Where a robot's forearm rolls on its elbow, the reducer's bolted flange is open to coolant spray. Cover it, and hold the shaft seal.

Measure from the elbow's front face, on the roll axis. The reducer's fixed flange, 90 mm in diameter, stands out 3 mm. Its screw heads, on an 84 mm circle, reach 6 mm. From there a 70 mm output hub turns ±180°, and a 70 × 85 × 8 mm lip seal must run on it. The forearm's rear face turns 20 mm out. It is 100 mm wide and 110 mm high with 12 mm corners, and the two outlines should line up at zero. The elbow has M4 threads at ±39 mm across and ±44 mm up.

At zero a 3 mm blade must drop across the joint at the top. The forearm's notch for it is 2 mm deep. We build 300 arms a year.

This is a seal carrier and a cover in one, so its bores must share one axis. It is milled from 6061 bar and painted black; 300 a year doesn't call for a casting pattern.

The block is 100 × 110 × 19 mm, which leaves a 1 mm running gap to the forearm. From behind, a 90 mm seat centres it on the reducer's flange and goes 9 mm deep, 3 mm past the screw heads. A recess of 95 mm at its mouth holds an O-ring against the elbow. From the front, an 85 mm seat takes the lip seal. Between the two a web with a 79 mm opening gives the seal its floor.

Four M4 screws sit in 8 mm counterbores, 7 mm deep, so no head meets the turning forearm. A 3 mm notch at the top, 2 mm deep, takes the zero blade.

CAD program (build123d, mm):

```python
"""J4 ring."""

import math
from collections import namedtuple
from build123d import *

LEAD_IN = 0.5
GROOVE_WIDTH = 2
GROOVE_DEPTH = 1.2
ZERO_KEY = 3  # at an axis's zero a blade of this thickness drops into a slot on both sides of the joint
PITCH = {3: 0.5, 4: 0.7, 5: 0.8, 6: 1, 8: 1.25, 10: 1.5, 12: 1}
CLEARANCE = {3: 3.4, 4: 4.5, 5: 5.5, 6: 6.6, 8: 9, 10: 11}


def polar(radius, angle, about=(0, 0)):
    return about[0] + radius * math.cos(math.radians(angle)), about[1] + radius * math.sin(math.radians(angle))


def corners(u, v, about=(0, 0)):
    return [(about[0] + a * u, about[1] + b * v) for a, b in ((1, 1), (-1, 1), (-1, -1), (1, -1))]


Reducer = namedtuple("Reducer", "size d hub bore screw outer inner neck ring pilot pilot_height grams")
R20 = Reducer(20, 90, 70, 21, 3, 84, 62, 19, 14, 74, 3, 980)
BREATHER_ANGLE = -44
SLANT_ANGLE = 40
RING, RING_CORNER, RING_SCREWS = (100, 110, 19), 12, corners(39, 44)
J4_SEAL = (70, 85, 8)
SIDES = {
    "+X": ((0, 1, 0), (0, 0, 1), (1, 0, 0)), "-X": ((0, 1, 0), (0, 0, 1), (-1, 0, 0)),
    "+Y": ((1, 0, 0), (0, 0, 1), (0, 1, 0)), "-Y": ((1, 0, 0), (0, 0, 1), (0, -1, 0)),
    "+Z": ((1, 0, 0), (0, 1, 0), (0, 0, 1)), "-Z": ((1, 0, 0), (0, 1, 0), (0, 0, -1)),
    "slant": tuple(tuple(Vector(v).rotate(Axis.Y, -SLANT_ANGLE)) for v in ((1, 0, 0), (0, 1, 0), (0, 0, 1))),
    "breather": ((*polar(1, BREATHER_ANGLE + 90), 0), (0, 0, 1), (*polar(1, BREATHER_ANGLE), 0)),
}
CENTRE = [(0, 0)]
Cut = namedtuple("Cut", "name kind side top bottom size spots inside", defaults=(CENTRE, 0))


def plane(side, out=0):
    u, v, way = map(Vector, SIDES[side])
    return Plane(way * out, u, u.cross(v))


def on(side, out=0, at=(0, 0), turn=0):
    """A place on a side, with z pointing out of it."""
    u, v, way = map(Vector, SIDES[side])
    return Plane(u * at[0] + v * at[1] + way * out, u, way).location * Rot(0, 0, turn)


def tangents(chain, grow=0):
    """For each circle of a chain (anticlockwise; hollow ones have a negative radius): where its arc starts, its middle, its end, its radius."""
    ways = [math.degrees(math.atan2(b[1] - a[1], b[0] - a[0]) - math.acos((a[2] - b[2]) / math.dist(a[:2], b[:2]))) for a, b in zip(chain, [*chain[1:], chain[0]])]
    arcs = []
    for k, (u, v, radius) in enumerate(chain):
        sweep = (ways[k] - ways[k - 1]) % 360 - (360 if radius < 0 else 0)
        arcs.append((*(polar(radius + grow, ways[k - 1] + sweep * f, (u, v)) for f in (0, 0.5, 1)), radius + grow))
    return arcs


def contour(chain, grow=0):
    arcs = tangents(chain, grow)
    with BuildSketch() as sketch:
        with BuildLine():
            for k, (start, middle, end, _) in enumerate(arcs):
                Line(arcs[k - 1][2], start)
                ThreePointArc(start, middle, end)
        make_face()
    return sketch.face()


def polygon(points, radius=0, sharp=()):
    with BuildSketch() as sketch:
        with BuildLine():
            Polyline(*points, close=True)
        make_face()
        if radius:
            fillet([v for v in sketch.vertices() if all(math.dist((v.X, v.Y), points[k]) > 0.01 for k in sharp)], radius)
    return sketch.face()


def prism(face, side, low, high):
    return Solid.extrude(plane(side, low) * face, Vector(SIDES[side][2]) * (high - low))


def section(points):
    """Half the section of a round piece: (radius, z)."""
    return Plane.XZ * polygon(points)


def cutter(cut):
    """The solids that a machined feature takes away."""
    r, deep = cut.size / 2, cut.top - cut.bottom
    if cut.kind in ("face", "slot", "arc", "recess"):
        with BuildSketch() as sketch:
            if cut.kind == "face":
                (u0, v0), (u1, v1) = cut.spots
                with Locations(((u0 + u1) / 2, (v0 + v1) / 2)):
                    RectangleRounded(u1 - u0, v1 - v0, r)
            elif cut.kind == "slot":
                add([contour([(*a, r), (*b, r)]) for a, b in cut.spots])
            elif cut.kind == "arc":
                SlotArc(Edge.make_three_point_arc(*cut.spots), cut.size)
            else:
                add(contour(cut.spots))
        return [prism(face, cut.side, cut.bottom, cut.top) for face in sketch.faces()]
    if cut.kind == "tap":
        core, drilled = r - PITCH[cut.size] / 2, deep + 2 * PITCH[cut.size]
        half = [(0, 0), (r, 0), (r, -deep), (core, -deep), (core, -drilled), (0, -drilled - 0.6 * core)]
    elif cut.kind == "ream":
        half = [(0, 0), (r, 0), (r, -deep), (r - 0.1, -deep), (r - 0.1, -deep - 1), (0, -deep - 1 - 0.6 * (r - 0.1))]
    elif cut.kind == "seat":
        half = [(0, 0), (r + LEAD_IN, 0), (r, -LEAD_IN), (r, -deep), (0, -deep)]
    else:
        boss = cut.inside / 2 if cut.kind == "round" else 0
        half = [(boss, 0), (r, 0), (r, -deep), (boss, -deep)]
    hole = Solid.revolve(section(half), 360, Axis.Z)
    return [on(cut.side, cut.top, at) * hole for at in cut.spots]


def machine(cuts):
    """Takes the machined features out of the part that is being built."""
    for cut in cuts:
        add(cutter(cut), mode=Mode.SUBTRACT, clean=False)


def zero_slot(side, top, deep, inner, outer, way, about=(0, 0)):
    return Cut("zero slot", "slot", side, top, top - deep, ZERO_KEY, [(polar(outer + ZERO_KEY, way, about), polar(inner + ZERO_KEY / 2, way, about))])


def ring_recess(d):
    return d + 2 * (LEAD_IN + GROOVE_WIDTH)


def sealed_seat(name, side, top, bottom, d, spots=CENTRE, inside=0):  # with an O-ring in its mouth
    return [Cut("O-ring recess", "bore", side, top, top - GROOVE_DEPTH, ring_recess(d), spots, inside), Cut(name, "seat", side, top - GROOVE_DEPTH, bottom, d, spots, inside)]


RING_CUTS = [
    *sealed_seat("reducer pilot", "-Z", 0, -9, R20.d),
    Cut("opening", "bore", "-Z", -9, -11, J4_SEAL[1] - 6),
    Cut("seal seat", "seat", "+Z", RING[2], RING[2] - J4_SEAL[2] - LEAD_IN, J4_SEAL[1]),
    Cut("screw heads", "spot", "+Z", RING[2], 12, 8, RING_SCREWS),
    Cut("screws", "drill", "+Z", 12, -0.5, CLEARANCE[4], RING_SCREWS),
    zero_slot("+Z", RING[2], 4, RING[1] / 2 - 2, RING[1] / 2, 90),
]

with BuildPart() as ring:
    with BuildSketch():
        RectangleRounded(*RING[:2], RING_CORNER)
    extrude(amount=RING[2])
    machine(RING_CUTS)

result = ring.part
```
